Wanted: the piece that carries a lift motor on the outer end of a drone's arm, inside a plastic pod.

- Datum: the centre of the tube's outer end. The tube is 40 mm across and rises outward at 3°.
- The motor's seat is level. Its centre lies 31.5 mm beyond the datum along the tube and 25.9 mm above the tube's axis.
- The motor has a 34 mm pilot and four M4 threads on a 50 mm circle, at 45° to the arm. Screws come from below.
- A level 4 mm pin crosses the tube 25 mm inboard of the datum.
- Leads and an 8 mm hose leave through the tube's end.
- The top must fit a pod opening 59.6 mm wide that ends 58 mm beyond the datum. Round the tube, the pod is 48 mm across inside, 65 mm inboard.
- Loads: 141 N of lift with 5.5 N·m of torque, or in fast flight 74 N of lift with up to 8 N·m of tilt. There is vibration.
- 12,000 a year.

At 12,000 a year a die casting in A380 pays, with every wall drawn along the tube's axis. Socket, seat and holes are machined afterwards, since they aim the rotor.

The socket is bored 40.1 mm and 60 mm deep. That leaves a thin film for adhesive, and the cross pin backs the bond. Its wall thins from 3.4 mm to 2.5 mm at the mouth, so it clears the pod. The moment there is at most about 74 × 0.09 + 8 = 15 N·m.

A 3.5 mm wall stops the tube and has a 34 mm passage for the lines. From it a shelf reaches out under the motor, between two cheeks that taper toward the tip. The shelf's top is milled 3° off the tube's axis, so the motor stands upright. It is about 3 mm thick at the tip and 7 mm at the root. Spot faces bring it to 3 mm under each M4 screw, so all heads sit level.

The model, in FreeCAD:

```python
"""Motor mount."""

import math
import FreeCAD as App
import Part
from FreeCAD import Vector

DIHEDRAL = 3
ARM_BORE = 40.1  # sockets for the stock tube
ARM_GRIP = 60
ARM_PIN_AT = 25
ARM_WAY = 34  # passage for wires and hose
CLEAR = {2.5: 2.9, 3: 3.4, 4: 4.5, 5: 5.5}  # clearance holes
SLEEVE_MOUTH = (-97, 26)  # the pod's inboard end, round the tube: place from the motor's axis, outer radius
PAD_Z = 31  # the motor's seat, plumb above the level at which the tube's axis enters the pod
TUBE_END = 67  # along the tube, from the pod's inboard end to the tube's outer end
MOUNT_REACH, MOUNT_HALF, MOUNT_WEB, MOUNT_SHELF = 57, 29, 3.5, 3
BASE_PILOT = 34
MOTOR_PCD = 50
SEAT_R = 23.5
UP = Vector(0, 0, 1)
AHEAD = Vector(0, 1, 0)
OUT = Vector(1, 0, 0)  # along the tube


def tan(degrees):
    return math.tan(math.radians(degrees))


def oblong(x, half, low, high, radius, inset=0):
    """A rounded rectangle across the tube's axis at x, drawn in by inset."""
    y, bottom, top = half - radius, low + radius, high - radius
    radius -= inset
    arcs = []
    for cy, cz, start in ((y, top, 0), (-y, top, 90), (-y, bottom, 180), (y, bottom, 270)):
        angles = [math.radians(start + a) for a in (0, 45, 90)]
        arcs.append([Vector(x, cy + radius * math.cos(a), cz + radius * math.sin(a)) for a in angles])
    edges = []
    for arc, following in zip(arcs, arcs[1:] + arcs[:1]):
        edges.append(Part.Arc(*arc).toShape())
        edges.append(Part.LineSegment(arc[-1], following[0]).toShape())
    return Part.Wire(edges)


def peg(diameter, start, end, draft):
    """A boss or a core pin along the tube's axis that narrows from start to end."""
    length = abs(end - start)
    way = OUT if end > start else -OUT
    return Part.makeCone(diameter / 2, diameter / 2 - length * tan(draft), length, Vector(start, 0, 0), way)


MOUNT_IN_POD = App.Placement(Vector(SLEEVE_MOUTH[0], 0, 0), App.Rotation(AHEAD, -DIHEDRAL)) * App.Placement(
    Vector(TUBE_END, 0, 0), App.Rotation()
)
MOUNT_PAD = MOUNT_IN_POD.inverse() * App.Placement(Vector(0, 0, PAD_Z), App.Rotation())


def mount_casting():
    """A socket for the tube, and a ribbed shelf for the motor"""
    top = MOUNT_PAD.Base.z + MOUNT_PAD.Base.x * tan(DIHEDRAL)

    # the channel stands well above the pad, which trims it
    channel = (MOUNT_HALF, -25, top + 30, 24)
    mount = Part.makeLoft([oblong(0, *channel), oblong(MOUNT_REACH, *channel, 0.9)], True, True)
    above = Part.makeBox(200, 200, 60, Vector(-100, -100, 0))
    mount = mount.cut(above.transformed(MOUNT_PAD.toMatrix()))

    # hollow between the ribs, under the shelf
    hollow = (MOUNT_HALF - 3.3, -58.4, 21.6, 3)
    start = MOUNT_REACH + 1
    inset = (start - MOUNT_WEB) * tan(1.3)
    core = Part.makeLoft([oblong(start, *hollow), oblong(MOUNT_WEB, *hollow, inset)], True, True)
    core = core.makeFillet(1, [e for e in core.Edges if abs(e.CenterOfMass.x - MOUNT_WEB) < 1e-3])
    mount = mount.cut(core)

    # slope of the ribs
    y = -MOUNT_HALF - 1
    corners = [(5, -30), (start, -30), (start, 17), (5, -4), (5, -30)]
    slope = Part.Face(Part.makePolygon([Vector(x, y, z) for x, z in corners])).extrude(Vector(0, -2 * y, 0))
    slope = slope.makeFillet(6, [e for e in slope.Edges if (e.CenterOfMass - Vector(5, 0, -4)).Length < 1e-3])
    mount = mount.cut(slope)

    mount = mount.fuse(peg(2 * SEAT_R, 0, -ARM_GRIP, 0.9)).removeSplitter()
    mount = mount.cut(Part.makeCylinder(ARM_BORE / 2, ARM_GRIP, Vector(-ARM_GRIP, 0, 0), OUT))
    return mount.cut(peg(ARM_WAY, -2, 6, 4))


mount = mount_casting()
mount = mount.cut(peg(ARM_BORE + 1.2, -ARM_GRIP, 1 - ARM_GRIP, 45))  # lead-in
mount = mount.cut(Part.makeCylinder(2, 2 * MOUNT_HALF, Vector(-ARM_PIN_AT, -MOUNT_HALF, 0), AHEAD))

# holes in the motor's seat, drawn from the pad down
pilot_r = BASE_PILOT / 2 + 0.4
cutters = [
    Part.makeCylinder(BASE_PILOT / 2, 9, Vector(0, 0, 0), -UP),
    Part.makeCone(pilot_r, pilot_r - 1, 1, Vector(0, 0, 0), -UP),
]
for angle in (45, 135, 225, 315):
    a = math.radians(angle)
    x, y = MOTOR_PCD / 2 * math.cos(a), MOTOR_PCD / 2 * math.sin(a)
    cutters.append(Part.makeCylinder(CLEAR[4] / 2, 9, Vector(x, y, 0), -UP))
    cutters.append(Part.makeCylinder(4, 6, Vector(x, y, -MOUNT_SHELF), -UP))  # spot faces
for cutter in cutters:
    mount = mount.cut(cutter.transformed(MOUNT_PAD.toMatrix()))

result = mount.removeSplitter()
Part.show(result)
```
